A cut-glass jar needs a metal thread for its screwed lid. Please design the ring that is cemented round its neck; there are two jars in each dressing case, so 80 a year.

Heights count from the glass shoulder on which the ring stands. The neck is 35.2 mm across, and its ground mouth is at 9.1 mm. The lid has an M40 x 1 thread, 5 mm long from its rim. It must come to rest with its rim at 3 mm: there its 3 mm cork liner is squeezed by 0.6 mm on the glass. The lid's skirt is 43.4 mm across outside.

Hands will twist the lid with up to 1 N m. Creams and damp air reach the ring, and it shows whenever the jar is open, beside other gilt fittings.

The cork must seal on glass, not on metal, so the ring ends at 8 mm, 1.1 mm below the mouth.

It is turned from free-cutting brass C360 and gilded, which matches the other fittings and resists creams. The bore is 36 mm and leaves 0.4 mm all round for cement. At 1 N m the shear in that joint is only 1,000 / (π x 36 x 8 x 18) = 0.06 MPa.

A flange 3 mm high and 43 mm across stops the lid's rim, so that the user can't crush the cork. It is nearly as wide as the lid's skirt, and its upper edge is rounded to 0.8 mm for the fingers.

Above it a groove 1.3 mm high and 0.7 mm deep lets the threading tool run out and the lid screw right down. The M40 x 1 thread follows, with a 0.6 mm chamfer to start the lid. It gives about three turns. The wall is 2 mm at the thread and 1.3 mm in the groove.

The part in CadQuery (millimetres):

```python
"""Jar collar."""

import cadquery as cq

JAR_COLLAR_Z = 174
JAR_LID_Z = 177
JAR_THREAD = 40
THREAD_L = 5
COLLAR_T = 2


def threaded_neck(d, seat):
    """The corners of a collar from its seat upward: relief, thread, chamfer and bore."""
    r, top = d / 2, seat + THREAD_L
    return [
        (r - 0.7, seat),
        (r - 0.7, seat + 1.3),
        (r, seat + 1.3),
        (r, top - 0.6),
        (r - 0.6, top),
        (r - COLLAR_T, top),
        (r - COLLAR_T, 0),
    ]


r, seat = JAR_THREAD / 2 + 1.5, JAR_LID_Z - JAR_COLLAR_Z
collar = (
    cq.Workplane("XZ")
    .moveTo(r, 0)
    .lineTo(r, seat - 0.8)
    .tangentArcPoint((r - 0.8, seat), relative=False)
    .polyline(threaded_neck(JAR_THREAD, seat), includeCurrent=True)
    .close()
    .revolve(360, (0, 0, 0), (0, 1, 0))
)

result = collar
```
